A camera lies in a tray, and its rear port plugs onto an upright connector on a small board. This cover closes the bay round that connector. Datum: the tray's floor at its middle; x along the tray, z toward the camera, in mm.

- The bay is open from x = 17.4 to 28.8 and 28.8 wide. The next board ends at x = 17.2, with its face at z = 0.5.
- The small board's face lies at z = −1.7. It is held by the cover's two M1.6 screws at (19.7, ±12), whose flat heads are 0.3 high.
- The camera's back rests at z = 0.8.
- The connector, 2.6 × 21, stands at x = 23.8 and passes through. Its foot, 3.6 × 22, reaches up to z = −0.9 and stays under the cover.
- A ribbon socket up to z = −0.7 covers x = 18.4 to 21.6, y = ±5.
- It must insulate. 20,000 a year.

Height decides this part. With the screw heads on top, the cover's face must lie at z = 0.5 for the camera to rest at 0.8. That is also level with the next board.

The plate is 1 mm thick, so its underside at −0.5 clears the ribbon socket by 0.2 mm. It is moulded in PC-ABS, which insulates and takes the bosses and lip in one shot.

Two bosses of 3.75 mm reach down to the small board, so the screws clamp board and cover together without bending the plate. A lip 1 mm thick along the outer end also stands on the board.

The opening is 3 × 21.4 mm, 0.2 mm clear all round the connector. The face is sunk 0.3 mm round it. The underside drops by the same amount, to −0.8, which clears the connector's foot by 0.1 mm. This keeps the wall at 1 mm, except at the step itself and on the narrow edge beyond the lip, where it is 0.7 mm. The drop starts at x = 21.8, just past the ribbon socket.

The part in CadQuery (millimetres):

```python
"""Connector cover."""

import cadquery as cq

DRAFT = 1.5
CROWN = 0.5
M16 = 1.6
CLEAR = {M16: 1.8}
PLAY = 0.3
MAIN_T = 1
MAIN_Z = -0.5
BAY_FROM, BAY_TO, BAY_W, BAY_SCREWS = 17.8, 28.4, 28, [(19.7, 12), (19.7, -12)]
CARRIER_Z, CARRIER_T, LID_T, BAY_BOSS_D = -2.5, 0.8, 1, 3.75
DIP_FROM, DIP_W, DIP = 21.8, 22.4, 0.3  # the cover is sunk round the port
PORT_X = 23.8
PORT_SHELL = (2.6, 21)


def drafted(outline, foot, top, lean=DRAFT):
    """The outline raised or sunk from z = foot to z = top, its walls leaning in by lean degrees."""
    return cq.Workplane("XY", origin=(0, 0, foot)).placeSketch(outline).extrude(top - foot, taper=lean)


def panel(x0, x1, width, corner=0):
    sketch = cq.Sketch().push([((x0 + x1) / 2, 0)]).rect(x1 - x0, width).reset()
    if corner:
        sketch = sketch.vertices().fillet(corner).reset()
    return sketch


def bay_outline():
    return panel(BAY_FROM, BAY_TO, BAY_W, 1)


top, carrier = MAIN_Z + MAIN_T, CARRIER_Z + CARRIER_T
under = top - LID_T

bosses = (
    cq.Workplane("XY", origin=(0, 0, under))
    .pushPoints(BAY_SCREWS)
    .circle(BAY_BOSS_D / 2)
    .extrude(carrier - under, taper=DRAFT)
)
holes = (
    cq.Workplane("XY", origin=(0, 0, top + 1))
    .pushPoints(BAY_SCREWS)
    .circle(CLEAR[M16] / 2)
    .extrude(carrier - top - 2)
)
port = (
    cq.Workplane("XY", origin=(0, 0, top))
    .placeSketch(
        panel(
            PORT_X - PORT_SHELL[0] / 2 - 0.2,
            PORT_X + PORT_SHELL[0] / 2 + 0.2,
            PORT_SHELL[1] + 0.4,
            0.6,
        )
    )
    .extrude(-LID_T - DIP)
)

result = (
    drafted(bay_outline(), under, top)
    .union(bosses)
    .cut(holes)
    .union(drafted(panel(BAY_TO - PLAY - LID_T, BAY_TO - PLAY, BAY_W - 3.6), under, carrier))
    .union(drafted(panel(DIP_FROM, BAY_TO - PLAY - LID_T / 2, DIP_W), under, under - DIP))
    .cut(drafted(panel(DIP_FROM, BAY_TO + 1, DIP_W, CROWN), top, top - DIP, 10))
    .cut(port)
)
```
